An unmanned aeroplane's left outer wing panel needs its top surface. Sizes in mm; x runs outboard from the panel's root, y forward from a line 195 behind the root's leading edge.

- Spans 1,280. Chord 305 at the root (y = 195 to −110) and 166 at the tip (76 to −90). Thickness 13.5% of chord over a flat underside.
- Bonds to spars, ribs and stringers, which leave free strips 28 wide where the stress is highest: about 5 MPa in compression at 3.8 g.
- From x = 515 outward an aileron hinges at y = −40, just above the underside. Its curved front lip, of radius 16.8 falling to 13.1 about the hinge, reaches 55° forward of upright and slides beneath this skin. Travel ±20°. The gap must stay covered.
- Rain and sun.
- One per aircraft, 60 aircraft a year.

This skin works in compression, so buckling sets its thickness. For polycarbonate 0.8 mm thick over a 28 mm strip, 3.8 × 2,300 × (0.8 / 28)² gives about 7 MPa, against 5 in flight. Forming over a plug suits the tapered, gently curved shape, and the router then trims the outline. Paint keeps the sun off.

The rear edge follows the trailing edge as far as the aileron, then steps forward to y = −34.5, which is 5.5 mm ahead of the hinge. With the aileron 20° down, its lip reaches only 35° forward. At the tip that is 13.1 × sin 35° = 7.5 mm, so 2 mm still lies under the skin. Had I cut the skin 8 mm ahead of the hinge, the gap would open there.

The step's inner corner has a 3 mm radius. There are no other openings: hatches and bolts belong on the underside, where they disturb the lift less.

The part in CadQuery (millimetres):

```python
"""Left upper skin, drawn as the right one and then mirrored.

Here x = 0 is the aircraft's centre: the panel's root lies at x = -356.2, and outboard is toward -x. y is as in the brief; z is up from the wing's flat underside.
"""

import cadquery as cq

BOND = 0.1  # epoxy line
SKIN = 0.8
ROUTED_R = 3
HALF_SPAN, JOINT_X, TIP_CAP_X = 1650, 356, 1636
ROOT_LE, ROOT_TE, TIP_LE, TIP_TE = 195, -110, 75, -90
NOSE_RISE = 0.04
CAMBER = 0.275
EDGE = 2 * SKIN + BOND  # trailing edge
SEAM = 0.2
NOSE_SEAM = 0.0015  # along the top curve, where the upper skin begins
HINGE_Y = -40
LIP_COVER = 5.5
AILERON_X = 870
PANEL_X = JOINT_X + SEAM


def steps(a, b, n=12):
    return [a + (b - a) * k / n for k in range(n + 1)]


def inward(curve, s, depth):
    """The point that lies depth to the left of the curve."""
    way = (curve(s + 1e-4) - curve(s - 1e-4)).normalized()
    return curve(s) + cq.Vector(-way.y, way.x) * depth


def trace(curve, depth=0.0, start=0.0, end=1.0):
    return [inward(curve, s, depth) for s in steps(start, end, 16)]


def chord_y(x, fraction):
    """y at that fraction of the outer panel's chord."""
    out = (x - JOINT_X) / (HALF_SPAN - JOINT_X)
    front, back = ROOT_LE + (TIP_LE - ROOT_LE) * out, ROOT_TE + (TIP_TE - ROOT_TE) * out
    return front + (back - front) * fraction


def wing_top(x=JOINT_X):
    chord = chord_y(x, 0) - chord_y(x, 1)
    return lambda s: cq.Vector(chord_y(x, s * s), chord * (1 - s * s) * (NOSE_RISE + CAMBER * s) + EDGE * s * s)


def upper_section(x=JOINT_X):
    outside = trace(wing_top(x), 0, NOSE_SEAM, 1.02)
    inside = trace(wing_top(x), SKIN, NOSE_SEAM, 1.02)[::-1]
    return (
        cq.Workplane("YZ", origin=(x, 0, 0))
        .spline(outside, parameters=steps(0, 1, 16))
        .lineTo(inside[0].x, inside[0].y)
        .spline(inside, parameters=steps(0, 1, 16))
        .close()
        .val()
    )


def outer_plan():
    x0, x1, front = PANEL_X - 20, TIP_CAP_X + 20, ROOT_LE + 20
    y = HINGE_Y + LIP_COVER
    return (
        cq.Workplane("XY")
        .polyline([
            (x0, front),
            (x0, chord_y(x0, 1)),
            (AILERON_X, chord_y(AILERON_X, 1)),
            (AILERON_X, y),
            (x1, y),
            (x1, front),
        ])
        .close()
        .extrude(100, both=True)
        .edges(cq.selectors.NearestToPointSelector((AILERON_X, y, 0)))
        .fillet(ROUTED_R)
    )


def make_right_upper_skin():
    sections = [upper_section(x) for x in (PANEL_X, TIP_CAP_X - BOND)]
    skin = cq.Workplane(obj=cq.Solid.makeLoft(sections, True))
    return skin.intersect(outer_plan())


def make_left_upper_skin():
    return make_right_upper_skin().mirror("YZ")


result = make_left_upper_skin()
```
